Two angular contact bearings sit side by side at the nose of a grinding spindle. Please design the cap that clamps their outer rings in the sleeve and helps to keep grit out.

From the front face of the bearings, going forward:
- The outer ring is 28 mm across. Touch it only outside a 25 mm circle.
- The sleeve is threaded M30 x 0.75 over the first 3.5 mm and ends there. Exhaust holes surround it, so stay within 34 mm in diameter.
- The shaft, turning at up to 94,000 rpm, is 18.5 mm to 5.5, then has a 26 mm disc to 7, in one piece with it. A spanner goes on the shaft from 12 onward.

Air at 6 bar on the shaft's 6 mm tail seal pushes it forward: 0.6 x 28 = 17 N, and the cap holds that. Oil mist flows out past it. The cap must be tightened with the shaft in place. We build 100 spindles a year, with one cap each.

The disc and the cap together make the grit seal. The cap's front is recessed to 26.8 mm and 2.5 mm deep, so the disc spins inside it with 0.4 mm round its rim and 0.5 mm behind. A 19 mm bore follows, 0.25 mm clear of the shaft. Nothing rubs at 94,000 rpm, and oil mist leaving through these gaps works against the dust.

The disc cannot pass a 19 mm bore, so the cap goes on the shaft from the tail, before the bearings.

At the rear a 25 mm recess, 1 mm deep, keeps the cap off the inner ring. Only the rim presses on the outer one. The fine M30 x 0.75 thread puts about four turns into the sleeve's 3.5 mm, plenty for 17 N and the clamping.

The cap stands 4 mm out of the sleeve. A notch there, 3 mm wide and 2 mm deep, takes a hook spanner while the shaft is in place. It cuts right through the 1.6 mm rim, with the disc 0.4 mm further in, so the spanner's hook must be ground to 1.5 mm long, or it may press on the shaft. Over those 3 mm the disc's edge lies open, and only the gaps behind it keep grit out. It is turned from 42CrMo4, and the notch is milled.

CAD program (build123d, mm):

```python
"""Bearing cap. Z runs from the shaft's nose toward its tail: the bearings' front face is at Z = 40, and forward is -Z."""

from build123d import *

NECK_D = 18.5
DISC_D = 26
DISC_END = 34.5
FRONT_PAIR = 40
FRONT_SHOULDER = NECK_D
OUTER_SHOULDER = 25
CAP_D = 30
CAP_Z = 32.5
CAP_FLOOR = DISC_END + 0.5
CAP = [(CAP_D - 0.6, CAP_Z), (CAP_D, CAP_Z + 0.3), (CAP_D, FRONT_PAIR - 0.5), (CAP_D - 1, FRONT_PAIR)]
CAP_BORE = [(DISC_D + 0.8, CAP_Z), (DISC_D + 0.8, CAP_FLOOR), (FRONT_SHOULDER + 0.5, CAP_FLOOR),
            (FRONT_SHOULDER + 0.5, FRONT_PAIR - 1), (OUTER_SHOULDER, FRONT_PAIR - 1), (OUTER_SHOULDER, FRONT_PAIR)]
CAP_NOTCH, CAP_NOTCH_END = 3, CAP_Z + 2  # in the rim, for a hook spanner


def turned(corners, mode=Mode.ADD, at=Plane.XY):
    """Revolves what lies between an outline and the axis."""
    corners = [c for k, c in enumerate(corners) if c not in corners[:k]]
    ends = [(0, corners[-1][1]), (0, corners[0][1])]
    with BuildSketch(Plane(at.origin, x_dir=at.x_dir, z_dir=-at.y_dir)) as section:
        Polygon(*[(d / 2, z) for d, z in corners + [e for e in ends if e not in corners]], align=None)
    revolve(section.sketch, Axis(at.origin, at.z_dir), mode=mode)


def bored(corners, at=Plane.XY):
    turned(corners, Mode.SUBTRACT, at)


def slab(x, y, z, mode=Mode.SUBTRACT):
    """A block between pairs of coordinates."""
    with Locations((min(x), min(y), min(z))):
        Box(*(abs(b - a) for a, b in (x, y, z)), align=Align.MIN, mode=mode)


with BuildPart() as part:
    turned(CAP)
    bored(CAP_BORE)
    slab((-CAP_D, 0), (-CAP_NOTCH / 2, CAP_NOTCH / 2), (CAP_Z, CAP_NOTCH_END))

result = part.part
```
